On each side of a simulator's cab a welded truss holds up a display box of about 150 kg. This post is the truss's front upright. It stands on a flat pad and reaches the underside of a 50 mm wide aluminium top chord, 1,030 mm higher. Measured from the post's axis, the chord ends 25 mm ahead. A sloping member lands 55 mm behind the axis at both foot and head, and covers up to 24 mm to either side of that point. With the weight doubled for the cab's motion, the post takes about 0.75 kN. Two are needed for the one cab, indoors.

Load hardly matters here; room for the welds does. The post is 6063-T6 box section, 40 mm square with a 3 mm wall, sawn square at both ends to 1,030 mm.

On the 50 mm chord, 40 mm leaves a 5 mm ledge on each side for a fillet. Ahead, 5 mm of chord remains. Behind, the gap to the sloping members is at least 55 − 20 − 24 = 11 mm, enough to get a torch in. A 50 mm post would leave no ledge on the chord at all.

Buckling is far off: π² × 70,000 × 102,000/1,030² = 66 kN against 0.75. The 3 mm wall is there to be welded without burning through.

The part in OpenSCAD (millimetres):

```openscad
// Truss post.

$fn = 96;
eps = 0.01;

// An aluminium box section: [w, h, wall, r]
function extruded(w, h, wall) = [w, h, wall, 1];

BAR_50 = extruded(50, 50, 3);
BAR_40 = extruded(40, 40, 3);
EAVES = 1680;
TRUSS_FOOT = 600;
TRUSS_HEAD = EAVES - BAR_50[1];

module rectangle_rounded(w, h, r) {
    offset(r = r)
        square([w - 2 * r, h - 2 * r], center = true);
}

// A sawn length of a box section, upright on the origin.
module member(stock, length) {
    w = stock[0];
    h = stock[1];
    wall = stock[2];
    r = stock[3];

    difference() {
        linear_extrude(height = length)
            rectangle_rounded(w, h, r);
        translate([0, 0, -eps])
            linear_extrude(height = length + 2 * eps)
                square([w - 2 * wall, h - 2 * wall], center = true);
    }
}

member(BAR_40, TRUSS_HEAD - TRUSS_FOOT);
```
